Please design the bar that holds two magnet plates apart in a linear motor. The plates attract each other with about 550 N, centred 25 mm from their rear edge, and a coil blade runs between them.

Datum: rear face, mid-length, in mm.
- Plates: mild steel, 224 long, one above and one below, rear edges flush with the datum. M3 screws enter from both sides at seven places, 34 pitch, 4 from the rear.
- Magnets stand 3.5 out of each plate. The blade is 6.3 thick and needs 0.5 free on each side.
- The blade's tip runs 7.7 from the rear face.
- Closing jig: three M4 threads from the rear, at mid-height, at -87, -19 and +49 along the length.

Room air, 300 a year.

The height is the one critical size: 6.3 + 2 x (0.5 + 3.5) = 14.3 mm. Any error goes straight into the running gap, so the bar is ground to height after milling.

I use mild steel, like the plates it joins, so all three expand together and short M3 threads hold well. The stock is 15 x 8 bright flat bar, which leaves little to remove. Black nickel protects it.

The width is 7 mm, which leaves 0.7 to the blade's tip. The magnets' pull acts 21.5 mm from the bar's middle and bends it with 550 x 21.5 = 11,800 N·mm. With the seven M3 and three M4 holes taken off the length, that is about 8 MPa.

The M3 threads run right through the height, so one drilling serves the screws from both sides. The M4 jig threads also go through, and lie 15 mm from the nearest M3 hole.

The part in OpenSCAD (millimetres):

```openscad
// Centre yoke.

$fn = 96;

POLES = 16;
POLE_PITCH = 14;
JIG_HOLE_X = -19;
JIG_HOLE_PITCH = 68;
SPINE_W = 7;
YOKE_SCREW_Y = 4;
YOKE_SCREW_PITCH = 34;
MAGNET_T = 4;
AIR_GAP = 0.5;
NEST_DEPTH = 0.5;
COIL_T = 5.7;
SKIN = 0.3;
TRACK_L = POLES * POLE_PITCH;
BLADE_T = COIL_T + 2 * SKIN;
SPINE_H = BLADE_T + 2 * (AIR_GAP + MAGNET_T - NEST_DEPTH);
SPINE_TAP_D = 3;
JIG_TAP_D = 4;
eps = 0.1;

function row(count, pitch, middle = 0) =
    [for (i = [0 : count - 1]) middle + (i - (count - 1) / 2) * pitch];

YOKE_SCREW_XS = row(7, YOKE_SCREW_PITCH);

module spine_taps() {
    for (x = YOKE_SCREW_XS)
        translate([x, YOKE_SCREW_Y, -eps])
            cylinder(d = SPINE_TAP_D, h = SPINE_H + 2 * eps);
}

// for the closing jig
module jig_taps() {
    for (x = row(3, JIG_HOLE_PITCH, JIG_HOLE_X))
        translate([x, -eps, SPINE_H / 2])
            rotate([-90, 0, 0])
                cylinder(d = JIG_TAP_D, h = SPINE_W + 2 * eps);
}

module yoke() {
    difference() {
        translate([-TRACK_L / 2, 0, 0])
            cube([TRACK_L, SPINE_W, SPINE_H]);
        spine_taps();
        jig_taps();
    }
}

yoke();
```
